Four equal spacers hold a front guard's mounting plates above the tool deck of an underwater crawler.

- Distance between the deck's top and the plates' undersides: 115 mm.
- Both sides have clearance holes for M6 screws, on one axis. The screws reach 12 to 13 mm into the spacer.
- A knock on the guard can push the four upper ends sideways with 314 N in total.
- Nearest neighbours, all at the two front spacers: the corner of the bar that carries the guard, 10.2 mm from the spacer's axis at its top end; a brush motor's can, which at full swing comes to 10.7 mm from that axis; and a round sensor head of 36 mm radius, its axis 49 mm from the spacer's.
- Deck and plates are anodised aluminium, the screws stainless steel, and everything is in sea water.
- Volume: 40 a year.

A plain round post with a thread in each end is all this needs. Acetal rod does not corrode, and it keeps the stainless screws' threads out of aluminium.

Each post takes 314 / 4 = 79 N. Held square at both ends, it bends with 79 × 115 / 2 = 4.5 N m. A 16 mm rod with an M6 hole has a section modulus of 394 mm³, so the stress is about 11.5 MPa, far below acetal's strength of some 60 MPa. The same diameter leaves 2.2 mm to the guard's bar, 2.7 mm to the brush motor at full swing, 5 mm to the sensor head and 5 mm of wall round the thread. The first two gaps are small, so the rod should not be made thicker.

The rod is sawn, then faced on the lathe to 115 mm, because four posts of unequal length would twist the plates. Both ends are tapped M6, 15 mm deep, which is more than the screws reach. Half-millimetre chamfers finish the edges. The two ends are alike, so a post cannot be fitted the wrong way up.

The part in CadQuery (millimetres):

```python
"""Upright."""

import cadquery as cq

PITCH = {3: 0.5, 4: 0.7, 5: 0.8, 6: 1, 12: 1.5, 20: 1.5}
EDGE = 0.5  # edge break
SHEET_T = 3
BRUSH = dict(face=20, flange_from=-4, head_t=4, hex_from=56)
BEAM = dict(side=20)
DISC = dict(t=20.5, ring_t=1.5, tuft_l=20)
PLUNGE = dict(travel=5, pin_l=25, boss=(16, 2))
DRIVER_FACE = BRUSH["hex_from"] + PLUNGE["boss"][1]
DISC_AT = DRIVER_FACE - PLUNGE["pin_l"] + PLUNGE["travel"]
BRUSH_Z = DISC_AT + DISC["t"] + DISC["ring_t"] + DISC["tuft_l"]
GIMBAL_AT = (BRUSH["flange_from"] + BRUSH["face"] + BRUSH["head_t"]) / 2
BEAM_Z = BRUSH_Z - GIMBAL_AT
DECK_Z = BEAM_Z + BEAM["side"] / 2
UPRIGHT = dict(d=16, top=198)


def tapped(part, end, m, depth):
    """Sinks a blind thread into an end of the part; it has three pitches of drilled hole under it."""
    pitch = PITCH[m]
    part = part.faces(end).workplane(origin=(0, 0, 0)).hole(m, depth)
    return part.faces(end).workplane(origin=(0, 0, 0)).hole(m - pitch, depth + 3 * pitch)


UPRIGHT_L = UPRIGHT["top"] - DECK_Z - SHEET_T

upright = (
    cq.Workplane("XY")
    .circle(UPRIGHT["d"] / 2)
    .extrude(UPRIGHT_L)
    .faces("<Z or >Z")
    .edges()
    .chamfer(EDGE)
)
for end in ("<Z", ">Z"):
    upright = tapped(upright, end, 6, 15)

result = upright
```
